Keep leaking tubes away from a mains supply and a circuit board in an instrument's column. x from the rear face, y from the centre, z from the bench; the dry side is the rear.
- Floor: z = 9, M3 nuts at x = 122, y = ±70. Walls: y = ±110.5. A welded kerb, front face x = 110.5, covers 8 mm along each wall; its sill dams the floor from wall to wall up to z = 24, against leaks that creep under the sheet.
- Above, a bulkhead's front face stands at x = 65 from z = 240 up; M3 screws come through it at y = ±20, z = 248. Shafts of 10 mm leave it at y = ±85, z = 252.
- Board, behind: M3 at y = 0, -45, -90 and z = 130, 220.
- Supply plate, behind: M3 at y = 58.5, z = 86 and 202; screw heads 5.6 across protrude at z = 116.5 and 171.5.
- M4 spacers, in front: y = ±93, z = 200. Earth stud M4: y = -8, z = 40.
- Drips from above must run off forward. It goes in from above; foam strips can seal beside it. 150 a year.

A single folded sheet makes wall and roof without a seam over the mains parts. It is 1.5 mm 5052-H32, laser-cut, bent and anodised. The coat insulates, so the earth stud's hole and a ring 10 mm across round it on the dry side are masked, and the lug's toothed washer bites on bare metal.

The wall stands against the kerb at x = 110.5, on a foot 20 mm long that points to the wet side, so its screws stay out of the dry bay. At z = 236 the sheet turns back as a roof to the bulkhead, then up as a lip. The lip makes the front edge the way out for drips. Across the full width it ends at z = 245, 2 mm under the shafts. Only between them, within y = ±35, does it rise to 256 to take its two nuts.

The sheet is 219 mm wide, 1 mm short of each wall, so it can be lowered in. The kerb covers those gaps on the wall, and foam closes them on the roof.

Board and supply plate hang on pressed-in standoffs and nuts. Two 7 mm holes clear the supply's screw heads; the supply plate covers them from behind.

The model, in build123d:

```python
"""Partition. Walls the supply and the board off from the wet parts, and roofs them; the roof drains over its front edge only."""

from build123d import *

SHEET = 2
THIN = 1.5
FOOT_H = 7
FLOOR_TOP = FOOT_H + SHEET
CLEAR = {3: 3.4, 4: 4.5, 5: 5.5}
CLINCH_HOLE = {3: 4.2, 4: 5.4}
EARTH_PARTITION = (-8, 40)
LINING_X = 157
LINING_TOP = 236
LINING_FOOT = 20
SPACER_L, SPACER_Y, SPACER_Z = 45, 93, 200
PARTITION_X, PARTITION_HALF = LINING_X - SPACER_L, 109.5  # its wet face
PARTITION_SCREW_X, PARTITION_SCREW_Y, LIP_HALF, LIP_TOP, LIP_SCREW_Y, LIP_SCREW_Z = 122, 70, 35, 256, 20, 248
RIM_TOP = 245  # the roof's lip runs from wall to wall under the shafts, and rises to its screws between them
BOARD_Y = -45
BOARD_Z = 175
BOARD_HOLES = [(x, y) for x in (-45, 0, 45) for y in (-45, 45)]
SUPPLY_Y = 58.5
SUPPLY_Z = 144
SUPPLY_SCREWS = 55
CARRIER_SCREWS = 116
HEAD_ROOM = 7
BULKHEAD_X = 55
BULKHEAD_T = 10
BULKHEAD_FACE = BULKHEAD_X + BULKHEAD_T
UP = (0, 0, 1)
DOWN = (0, 0, -1)
FORE = (1, 0, 0)
AFT = (-1, 0, 0)
RIGHT = (0, 1, 0)
SIDES = (-1, 1)
HANGING = (Align.CENTER, Align.CENTER, Align.MAX)


def at(x, y, z, normal=UP, across=None):
    """A place whose z points along normal."""
    return Location(Plane((x, y, z), across or (RIGHT if abs(normal[0]) > 0.5 else FORE), normal))


def outline(plane, corners):
    """A closed outline through (u, v) or (u, v, radius) corners."""
    with BuildSketch() as sketch:
        with BuildLine():
            Polyline(*[c[:2] for c in corners], close=True)
        make_face()
        for u, v, radius in (c for c in corners if len(c) > 2):
            fillet(sketch.vertices().sort_by_distance((u, v, 0))[0], radius)
    return plane * sketch.sketch


def folded(plane, points, t):
    """The section of a bent sheet that lies t to the left of the line through points."""
    ways = [(Vector(b) - Vector(a)).normalized() for a, b in zip(points, points[1:])]
    near, far = [], []
    for point, a, b in zip(points, ways[:1] + ways, ways + ways[-1:]):
        mitre = Vector(-a.Y - b.Y, a.X + b.X) / (1 + a.dot(b))
        turn = a.cross(b).Z * t
        radii = [(), ()] if abs(turn) < 1e-6 else [(2 * abs(t),), (abs(t),)] if turn > 0 else [(abs(t),), (2 * abs(t),)]
        near.append((*point, *radii[0]))
        far.append((point[0] + t * mitre.X, point[1] + t * mitre.Y, *radii[1]))
    return outline(plane, near + far[::-1])


def holes(places, d, depth, mouth=0.0):
    """Holes in the part being built, with a chamfered mouth if one is given."""
    with Locations(*places):
        Cylinder(d / 2, depth, align=HANGING, mode=Mode.SUBTRACT)
        if mouth:
            Cone(d / 2, d / 2 + mouth, mouth, align=HANGING, mode=Mode.SUBTRACT)


def block(x, y, z, mode=Mode.ADD):
    """A box between the limits x, y and z in the part being built."""
    with Locations((sum(x) / 2, sum(y) / 2, sum(z) / 2)):
        Box(abs(x[1] - x[0]), abs(y[1] - y[0]), abs(z[1] - z[0]), mode=mode)


dry, roof = PARTITION_X - THIN, LINING_TOP - THIN
with BuildPart() as part:
    extrude(folded(Plane.XZ, [(dry + LINING_FOOT, FLOOR_TOP), (dry, FLOOR_TOP), (dry, roof), (BULKHEAD_FACE, roof), (BULKHEAD_FACE, RIM_TOP)], -THIN),
            PARTITION_HALF, both=True)
    block((BULKHEAD_FACE, BULKHEAD_FACE + THIN), (-LIP_HALF, LIP_HALF), (RIM_TOP, LIP_TOP))
    holes([at(PARTITION_SCREW_X, s * PARTITION_SCREW_Y, FLOOR_TOP, DOWN) for s in SIDES], CLEAR[3], THIN)
    holes([at(BULKHEAD_FACE, s * LIP_SCREW_Y, LIP_SCREW_Z, AFT) for s in SIDES], CLINCH_HOLE[3], THIN)
    holes([at(dry, BOARD_Y - x, BOARD_Z + y, AFT) for x, y in BOARD_HOLES], CLINCH_HOLE[3], THIN)
    holes([at(dry, SUPPLY_Y, SUPPLY_Z + s * SUPPLY_SCREWS / 2, AFT) for s in SIDES], HEAD_ROOM, THIN)
    holes([at(dry, SUPPLY_Y, SUPPLY_Z + s * CARRIER_SCREWS / 2, AFT) for s in SIDES], CLINCH_HOLE[3], THIN)
    holes([at(dry, s * SPACER_Y, SPACER_Z, AFT) for s in SIDES], CLEAR[4], THIN)
    holes([at(dry, *EARTH_PARTITION, AFT)], 4, THIN)

result = part.part
```
